- The outer cover of a robot arm's seam; it keeps dust and splashes away from a row of screws. An O-ring inside does the real sealing.
- It lies on a plastic band, 88.4 mm across and 7.2 wide, which has one narrow split.
- Groove: 7.7 mm wide from the fixed shoulder. On the other side a housing, 90.6 across, may turn at up to 30 rpm, its face 8.0 mm from that shoulder.
- The ring should finish level with that housing.
- It is fitted last, over a joined part that measures about 350 mm round.
- It must come off again for service, without tools that scratch paint.
- Oil mist, hands, cleaning agents.
- 9,000 a year.

A closed ring has no joint that could open, but it has to stretch over the neighbouring part. From a bore of 86 mm, 270 mm round, to 350 mm is about 30 %, which is easy for chloroprene. CR also stands oil mist better than natural rubber.

A bore of 87.9 mm would stretch the ring by only 0.5 mm on the band, or 0.6 %. That is too little to hold it: a moulded rubber ring of this size varies by about ±0.5 mm across, and oil swells CR a little. A loose ring can creep 0.4 mm sideways and rub on the housing that turns. So the bore is 86 mm. The ring is stretched by 2.4 mm on the band, and by 1.9 mm at the least when new. Its wall and width on the band shrink by less than 2 %.

The ring also holds the split band down. The split stays about 1.5 mm open, and the ring covers it.

The wall is 1.1 mm: 88.4 + 2 × 1.1 = 90.6 mm, level with the housing. Its width of 7.6 mm becomes 7.5 mm on the band, and fills the groove to within 0.2 mm. Seated against the fixed shoulder, it stays 0.5 mm from the face that may turn, so it doesn't rub as long as it grips the band.

The two outer edges are rounded by 0.3 mm. A ring this plain is pressed in a simple rubber mould.

The part in CadQuery (millimetres):

```python
"""Large seam ring."""

import cadquery as cq

SLIDE_WALL, RING_WALL = 1.2, 1.1
RING_GRIP = 2.4  # the rubber ring is moulded this much smaller across than the slide ring, so that it grips even if it comes out 0.5 too large
NECK_STEP = 2

r, band = 45, 8
neck = band - 0.3

bore = 2 * (r - NECK_STEP + SLIDE_WALL) - RING_GRIP

result = (
    cq.Workplane("XY")
    .circle(bore / 2 + RING_WALL)
    .circle(bore / 2)
    .extrude(neck - 0.1)
    .edges("%CIRCLE")
    .edges(cq.selectors.RadiusNthSelector(-1))
    .fillet(0.3)
)
```
